A robot's camera head turns under a clear dome, and the upper rear of that dome needs an opaque shade against ceiling lights. All sizes count from the dome's centre; its outside radius is 109 mm, and the shade may not touch it. Behind the dome lies a crowned roof, 56 mm above the centre at 94 mm behind it and 5 mm lower at 85 mm to each side. A seat 1.6 mm below the roof's surface awaits the shade; its outer wall lies 120.4 mm from the centre.

Forward view must stay open, so nothing may reach more than 5 mm ahead of the centre. When the head looks sideways, one eye sits 42 mm out, 42 mm behind and 40 mm above the centre; it must see up to 20° above level. People lean on the top with 200 N. Twenty a year, painted.

The shade is a part of a sphere, concentric with the dome, with a foot that follows a crowned roof. Sintered PA12 gives that double curve without a tool at 20 a year, and takes filler and paint.

The outside radius is 120 mm and the wall 3 mm, so most of the shell stands 8 mm off the dome. Its front edge ends about 3 mm ahead of the centre at the top. From there the side edges slope down to the rear. The sideways eye sees under them to about 27°.

Along these edges a lip turns in towards the dome and stiffens the shell. It stays 1.5 mm clear. Its inner edge is cut square, because the sphere alone would leave a feather edge that chips.

At the rear the wall thickens to 9.5 mm and gives a broad foot to bond. The free front edge is the weak place under a 200 N hand and has to be tested.

CAD program (build123d, mm):

```python
"""Hood: the shade, built where it sits on the robot. z is up, the front is toward -y, and the dome's centre lies at x 0, y 34, z 580."""

import functools
import math
from build123d import *

CUT, KEEP = Mode.SUBTRACT, Mode.INTERSECT
UP = (0, 0, 1)
FAR = 400
ROOF = ((-230, 302), (-199, 356), (-164, 410), (-128, 464), (-92, 517), (-60, 562), (-28, 595), (8, 615), (55, 628), (128, 636), (200, 635), (275, 624))  # centre line of the roof and of the robot's front below it: y, z
CROWN = ((0, 0), (45, 1), (85, 5), (110, 10), (130, 17), (150, 29), (170, 46), (195, 72))  # x, fall of the roof
WALL = 3
PAN_Y = 34
DOME_R = 109
DOME_Z = 580
HOOD_R, HOOD_FRONT, HOOD_EDGE = 120, 36, ((36, 670), (114, 622))
HOOD_LIP_R = 77.5  # inner edge of the lips under the hood's sides
DECK_T = 1.6


def outline(corners):
    """A face through corners (x, y) or (x, y, radius)."""
    points, ends, edges = [Vector(*c[:2]) for c in corners], [], []
    for k, corner in enumerate(corners):
        p, radius = points[k], corner[2] if len(corner) > 2 else 0
        a, b = (points[k - 1] - p).normalized(), (points[(k + 1) % len(points)] - p).normalized()
        half = math.radians(a.get_angle(b)) / 2
        ends.append((p + a * (radius / math.tan(half)), p + (a + b).normalized() * (radius / math.sin(half) - radius), p + b * (radius / math.tan(half))) if radius else (p, p, p))
    for k, (a, middle, b) in enumerate(ends):
        if a != b:
            edges.append(Edge.make_three_point_arc(a, middle, b))
        edges.append(Edge.make_line(b, ends[(k + 1) % len(ends)][0]))
    return Face(Wire(edges))


def prism(plane, corners, start, end):
    return Solid.extrude(plane.offset(start) * outline(corners), plane.z_dir * (end - start))


def block(xs, ys, zs):
    return Solid.make_box(*(abs(b - a) for a, b in (xs, ys, zs)), Plane((min(xs), min(ys), min(zs))))


def rod(place, d, start, end):
    """A round bar along the z axis of a place."""
    return place * Solid.make_cylinder(d / 2, end - start, Plane.XY.offset(start))


def facing(point, way, across=None):
    """A place at a point, its z axis along way."""
    return Plane(point, x_dir=across or ((0, 1, 0) if abs(Vector(way).X) > 0.9 else (1, 0, 0) if abs(Vector(way).X) < 1e-9 else Vector(way).cross(Vector(UP))), z_dir=way).location


def between(rows, at):
    """The values of a row at any x, on smooth curves through the given rows."""
    k = min(max(sum(r[0] <= at for r in rows) - 1, 0), len(rows) - 2)
    a, b = rows[k], rows[k + 1]
    h, before, after = b[0] - a[0], rows[max(k - 1, 0)], rows[min(k + 2, len(rows) - 1)]
    t = (at - a[0]) / h
    return [(1 + 2 * t) * (1 - t) ** 2 * a[i] + t * (1 - t) ** 2 * h * (b[i] - before[i]) / (b[0] - before[0]) + t * t * (3 - 2 * t) * b[i] + t * t * (t - 1) * h * (after[i] - a[i]) / (after[0] - a[0])
            for i in range(1, len(a))]


@functools.cache
def sky(depth=0):
    """All that lies above the crowned roof, or above a surface so deep under it."""
    line, count, wires = Edge.make_spline([Vector(0, y, z) for y, z in ROOF]), 22, []
    for k in range(count):
        along = line % (k / (count - 1))
        plane = Plane(line @ (k / (count - 1)), x_dir=(1, 0, 0), z_dir=-along)
        falls = [(x, between(CROWN, abs(x))[0], between(CROWN, abs(x) + 1)[0] - between(CROWN, abs(x))[0]) for x in range(-195, 196, 15)]
        top = Edge.make_spline([Vector(x, -fall - depth * math.hypot(1, slope)) for x, fall, slope in falls], parameters=list(range(len(falls))))
        corners = [top @ 1, Vector(195, 220), Vector(-195, 220), top @ 0]
        wires.append(plane * Wire([top, *(Edge.make_line(a, b) for a, b in zip(corners, corners[1:]))]))
    return Solid.make_loft(wires)


def dome_ball(radius):
    return Pos(0, PAN_Y, DOME_Z) * Rot(0, 0, -90) * Solid.make_sphere(radius, angle1=-30)


(y0, z0), (y1, z1) = HOOD_EDGE
foot = y1 - 14
with BuildPart() as mouth:
    add(dome_ball(HOOD_R - WALL))
    add(prism(Plane.YZ, ((y0 - 10, z0 + 10), (foot, z1 + 13), (foot, 645), (200, 650), (200, 720), (y0 - 10, 720)), -FAR, FAR), mode=KEEP)
with BuildPart() as land:  # squares off the lips' inner edges
    add(rod(facing((0, PAN_Y, DOME_Z), (0, z0 - z1, y1 - y0)), 2 * HOOD_LIP_R, 0, HOOD_LIP_R + 2 * WALL))
    add(block((-FAR, FAR), (foot, FAR), (0, 720)), mode=CUT)
with BuildPart() as p:
    add(dome_ball(HOOD_R))
    add(prism(Plane.YZ, ((y0, z0, 6), (y1, z1), (200, z1), (200, 720), (HOOD_FRONT - 8, 720)), -FAR, FAR), mode=KEEP)
    add(dome_ball(DOME_R + 1.5), mode=CUT)
    add(mouth.part, mode=CUT)
    add(land.part, mode=CUT)
    add(sky(DECK_T), mode=KEEP)

result = p.part
```
